- Turns a shaft's swing into equal and opposite travel of two gripper fingers.
- Shaft end: an 8 mm round with four flats, 6.025 x 7.025 mm, 2.8 mm of them inside this part. A screw collar 9.4 mm across clamps the front, a 10.5 mm spacer the back.
- Two rollers, 7 mm across and 3 mm wide, opposite each other. Their rims have 0.3 mm chamfers, and their front ends stand 0.45 mm ahead of this part's front face. Each must go from 18.5 to 9.5 mm off the axis in 120 degrees, with equal force throughout.
- At mid-swing the shaft's 6 mm way lies 60 degrees from the line of the rollers, toward where they end when closed. Seen from the rear, the shaft turns clockwise to close them.
- Room: 51 mm across, 4 mm deep.
- 0.87 N m; up to 110 N on each roller; greased; 180 cycles a minute.
- 1,000 a year, at low cost.

Equal force means constant lead: two spiral slots, half a turn apart, at 9 / 120 = 0.075 mm a degree. They run 5 degrees past each end so that the rollers never meet a slot end.

The roller presses on about 2.25 mm of slot with up to 900 MPa, too much for soft sheet. Grinding hardened spirals would be dear. I cut a 50 mm disc from 3 mm DC01, mill the slots to 7.06 mm and the hole to size in one set-up, then nitride it, which hardly changes the sizes. On such plain steel the hard skin is thinner than the 0.03 mm or so at which the shear is highest, so the life of the slots is to be tested.

The hole is 6 x 7 mm, a press fit on the flats, with its 6 mm way toward the slots' inner ends. That leaves 2.6 mm of web there; the other way round would leave 2.1 mm. A dimple marks the rear face, since a cam fitted backwards would reverse the spirals.

The part in build123d (millimetres):

```python
"""Cam."""

from math import atan2, cos, degrees, radians, sin
from build123d import *

LEAD_IN = 0.3
PIN_CLOSED = 9.5
PIN_OPEN = 18.5
SWING = 120
PIN_MID = (PIN_CLOSED + PIN_OPEN) / 2
CAM_LEAD = (PIN_OPEN - PIN_CLOSED) / SWING
CAM_D = 50
CAM_T = 3
CAM_OVERRUN = 5
CAM_ARCS = 4
FLATS = (6, 7)
FLATS_CORNER_R = 0.75
FLATS_ANGLE = SWING / 2  # the wide flats face the inner ends of the slots
MARK_D, MARK = 2, (10, 17)  # a dimple marks the rear face, which is the upper one here
SLOT_W = 7.06


def polar(r, angle):
    return r * cos(radians(angle)), r * sin(radians(angle))


def half_section(points):
    """The half section of a turned shape, from (radius, z) corners."""
    with BuildSketch(Plane.XZ) as section:
        Polygon(*points, align=None)
    return section.sketch


def countersink(d, chamfer=LEAD_IN):
    """A 90 degree cone below z = 0, which cuts the dimple."""
    with BuildPart() as mouth:
        revolve(half_section([(0, 0), (d / 2 + chamfer, 0), (0, -d / 2 - chamfer)]), Axis.Z)
    return mouth.part


def spiral(angle, aside):
    """A point of the cam's spiral at that angle, moved aside along its normal."""
    r = PIN_MID - CAM_LEAD * angle
    (x, y), (dx, dy) = polar(r, angle), polar(aside, angle + degrees(atan2(degrees(CAM_LEAD), r)))
    return x + dx, y + dy


def cam_slot(width):
    """One slot: a spiral of constant lead, in arcs, which runs a little past both stops."""
    end = SWING / 2 + CAM_OVERRUN
    angles = [end * (k / CAM_ARCS - 1) for k in range(2 * CAM_ARCS + 1)]
    with BuildSketch() as slot:
        with BuildLine():
            for aside in (width / 2, -width / 2):
                for k in range(0, 2 * CAM_ARCS, 2):
                    ThreePointArc(*[spiral(a, aside) for a in angles[k:k + 3]])
            SagittaArc(spiral(end, -width / 2), spiral(end, width / 2), width / 2)
            SagittaArc(spiral(-end, width / 2), spiral(-end, -width / 2), width / 2)
        make_face()
    return slot.sketch


with BuildPart() as cam:
    with BuildSketch():
        Circle(CAM_D / 2)
        with PolarLocations(0, 2):
            add(cam_slot(SLOT_W), mode=Mode.SUBTRACT)
        RectangleRounded(*FLATS, FLATS_CORNER_R, rotation=FLATS_ANGLE, mode=Mode.SUBTRACT)
    extrude(amount=CAM_T)
    chamfer(cam.faces().sort_by(Axis.Z)[-1].inner_wires().sort_by(SortBy.LENGTH)[0].edges(), LEAD_IN)
    with Locations((*MARK, CAM_T)):
        add(countersink(MARK_D, 0), mode=Mode.SUBTRACT)

result = cam.part
```
